Two shafts meet at right angles in a robot's wrist, joined by mitre gears. Each runs in a sleeve of this design. Datum: the point where the axes cross; distances outward.

- Two 8 × 19 × 6 bearings, at 18 to 24 and 37 to 43 mm, with a spacer between their outer rings.
- The gear's hub, 14 mm across, reaches out to 17.7 mm.
- Mounting face at 42 mm, with a 25 mm bore and four M3 threads on a 33 mm circle.
- On one sleeve the wrist's 25 mm bearing also rides, from 23.4 to 30.4 mm, with about 300 N on it.
- A hub of 11 mm starts at 43 mm, wider parts at 46 mm; the room round the flange is 43 mm across.
- Gear force 70 N, 4,300 rpm.
- 3,000 a year, two per robot.

Gear mesh depends on where the bearings sit, so a fixed lip at 16 to 18 mm locates the inner one. Its 16 mm hole clears the gear's hub by 1 mm all round. The spacer and second bearing follow from the outer end, and a circlip at 43 mm closes the stack there, away from the gear.

The outside is 24.98 mm from the inner end to the flange. It centres the sleeve in its bore, and on one of the two it is also the seat on which the wrist's bearing can slide. In C45 the 3 mm wall hardly notices 300 N at 15 mm from the mounting face.

The flange is 42 mm across and 3.6 mm thick, ending at 45.6 mm, just short of the wider turning parts. Its four screws are countersunk for the same reason. The pilot is turned first; the sleeve is then held by it in a collet for the bearing seat and groove.

The part in FreeCAD (millimetres):

```python
"""Mitre sleeve."""

import math

import FreeCAD as App
import Part
from FreeCAD import Vector


def polar(radius, angle, centre=(0, 0)):
    return centre[0] + radius * math.cos(math.radians(angle)), centre[1] + radius * math.sin(math.radians(angle))


def ring(diameter, count, first=0, centre=(0, 0)):
    return [polar(diameter / 2, first + 360 * k / count, centre) for k in range(count)]


CLEAR = 3.4  # ISO 273, medium
SINK = round(2.24 * 3, 2)  # ISO 10642 heads
LEAD = 0.5  # lead-in chamfer, and the break on machined edges that a hand meets
BORE_LEAD = 0.3

FLOOR = 42
FOOT = 43
SMALL_BEARING = (8, 19, 6)
D, FLANGE, TOP, LIP, LONG = 25, 42, 45.6, 16, 16
CLIP = (20, 1)  # DIN 472, groove diameter and thickness
INNER_BEARING = 18
CLIP_ROOM = CLIP[1] + 0.1

body_r = (D - 0.02) / 2
flange_r = FLANGE / 2
lip_r = LIP / 2
bore_r = SMALL_BEARING[1] / 2
groove_r = CLIP[0] / 2

outside = [
    (body_r - LEAD, LONG),
    (body_r, LONG + LEAD),
    (body_r, FLOOR),
    (flange_r - LEAD, FLOOR),
    (flange_r, FLOOR + LEAD),
    (flange_r, TOP - LEAD),
    (flange_r - LEAD, TOP),
]
inside = [
    (lip_r + BORE_LEAD, LONG),
    (lip_r, LONG + BORE_LEAD),
    (lip_r, INNER_BEARING - BORE_LEAD),
    (lip_r + BORE_LEAD, INNER_BEARING),
    (bore_r, INNER_BEARING),
    (bore_r, FOOT),
    (groove_r, FOOT),
    (groove_r, FOOT + CLIP_ROOM),
    (bore_r, FOOT + CLIP_ROOM),
    (bore_r, TOP - BORE_LEAD),
    (bore_r + BORE_LEAD, TOP),
]

# Revolve what lies between the outside and inside profiles, both listed along +Z
points = [Vector(r, 0, z) for r, z in outside + inside[::-1]]
section = Part.Face(Part.makePolygon(points + points[:1]))
part = section.revolve(Vector(0, 0, 0), Vector(0, 0, 1), 360)

# Countersunk screw holes through the flange
sink_depth = (SINK - CLEAR) / 2
for x, y in ring(33, 4, 45):
    seat = TOP - sink_depth
    shank = Part.makeCylinder(CLEAR / 2, seat - FLOOR + 1, Vector(x, y, FLOOR - 1))
    head = Part.makeCone(CLEAR / 2, SINK / 2, sink_depth, Vector(x, y, seat))
    part = part.cut(shank.fuse(head))

result = part
Part.show(result)
```
